The lid lock of a benchtop centrifuge hangs on two steel cheeks, and each needs a tie to the chassis floor, so that a 400 N pull on the lid, which lifts each cheek with 239 N, ends there. In mm outward and up from the point on the floor below the cheek's outer face, the tie meets an M4 thread in the floor at 18 outward, one in the cheek's face at height 115, one in the side of a drip roof at 4 outward and height 49, and a cable clip at height 98. A power supply's side stands 1.5 outward up to height 41 and the chassis wall 31 outward; with two ties in each machine, 6,000 are needed a year.

The supply's side is 1.5 mm in the way of a straight tie. The strip is therefore cranked outward by 4 mm between heights 64 and 84. That clears the supply by 2.5 mm and brings the strip flat against the roof's side.

It is 20 mm wide and 2.5 mm thick, cut by laser, bent and zinc-plated. The foot decides the material. Its screw stands 12.75 mm from the middle of the upright, so a full 239 N bends the foot at the screw hole with 239 x 12.75 / (15.5 x 2.5² / 6) = 189 MPa. S355 yields at 355; plain DC01 may yield from 140.

The holes for cheek and roof are 5.5 mm for M4 screws, because one bend or more lies between them and the foot. A further hole takes a pressed nut for the cable clip. The strip is symmetrical about its middle, so one part serves both sides.

The part in CadQuery (millimetres):

```python
"""Stay."""

import math

import cadquery as cq

FRAME_T = 2.5
CLINCH, CLEAR, LOOSE = 5.4, 4.5, 5.5  # holes for an M4 clinch nut, an M4 screw, and an M4 screw that lies across several bends
STAY_W = 20
STAY_TOP = 115
STAY_FOOT = 18
STAY_CLIP = 98
STAY_CRANK = 4
STAY_ROOF = 49

# cranked round the supply
rise = FRAME_T * math.tan(math.atan2(STAY_CRANK, 84 - 64) / 2)
near = [(0, STAY_TOP + 8), (0, 84), (STAY_CRANK, 64), (STAY_CRANK, 0), (STAY_FOOT + 8, 0)]
far = [
    (FRAME_T, STAY_TOP + 8),
    (FRAME_T, 84 + rise),
    (STAY_CRANK + FRAME_T, 64 + rise),
    (STAY_CRANK + FRAME_T, FRAME_T),
    (STAY_FOOT + 8, FRAME_T),
]
stay = cq.Workplane("XZ").polyline(near + far[::-1]).close().extrude(STAY_W / 2, both=True)

# the inside radius of each bend is the sheet's thickness
for radius, corners in (
    (2 * FRAME_T, (near[1], far[2], near[3])),
    (FRAME_T, (far[1], near[2], far[3])),
):
    for x, z in corners:
        stay = stay.edges(cq.selectors.NearestToPointSelector((x, 0, z))).fillet(radius)

stay = stay.cut(cq.Workplane("XY").center(STAY_FOOT, 0).circle(CLEAR / 2).extrude(FRAME_T))
stay = stay.cut(
    cq.Workplane("YZ")
    .pushPoints([(0, STAY_TOP), (0, STAY_ROOF)])
    .circle(LOOSE / 2)
    .extrude(STAY_CRANK + FRAME_T)
)
stay = stay.cut(cq.Workplane("YZ").center(0, STAY_CLIP).circle(CLINCH / 2).extrude(FRAME_T))

result = stay
```
